The main bearings of a robot joint run under preload, and one piece per unit sets how much. Zero is the shoulder in the housing that it lies against.

Behind it, a hardened bearing ring, 250 mm outside and 231 mm in the bore, is pressed into the same 250 mm seat. The gap between ring and shoulder is about 2 mm, but it is measured for each unit. Overfilling it by 0.05 mm gives the 22 kN that we want; tilt and thrust add about 50 kN at worst. On the shoulder side, forty loose 10 mm pins end 0.2 mm short of the piece, on a 229 mm circle, and must not get past it. Yearly need: 5,000.

Each unit needs its own thickness, so this is a simple ring that can be ground to a reading: blanked from 2.5 mm C45 strip, then ground on both faces to the measured gap plus 0.05 mm, nominally 2 mm. Thickness is held to 0.005 mm, a tenth of that squeeze.

The bore is 231 mm, the same as the bearing ring's, so the ring is backed across its whole face. It also covers the outer 4 mm of each pin end and keeps the pins in their grooves. The outside is 249.4 mm, which leaves 0.3 mm a side and lets the spacer drop in without pressing.

The face measures 6,940 mm², but the pin grooves run out through the shoulder and leave about 1,190 mm² of it without support. Preload and working load on the rest are 72,000 / 5,750 = 12.5 MPa on average, so there is no need to harden it.

The model, in CadQuery:

```python
"""Preload spacer."""

import cadquery as cq

RING_BORE = 231
SPACER_OD, SPACER_T = 249.4, 2                          # nominal thickness; each is ground to the measured gap of its unit plus 0.05

spacer = (
    cq.Workplane("XY")
    .circle(SPACER_OD / 2)
    .circle(RING_BORE / 2)
    .extrude(SPACER_T)
)

result = spacer
```
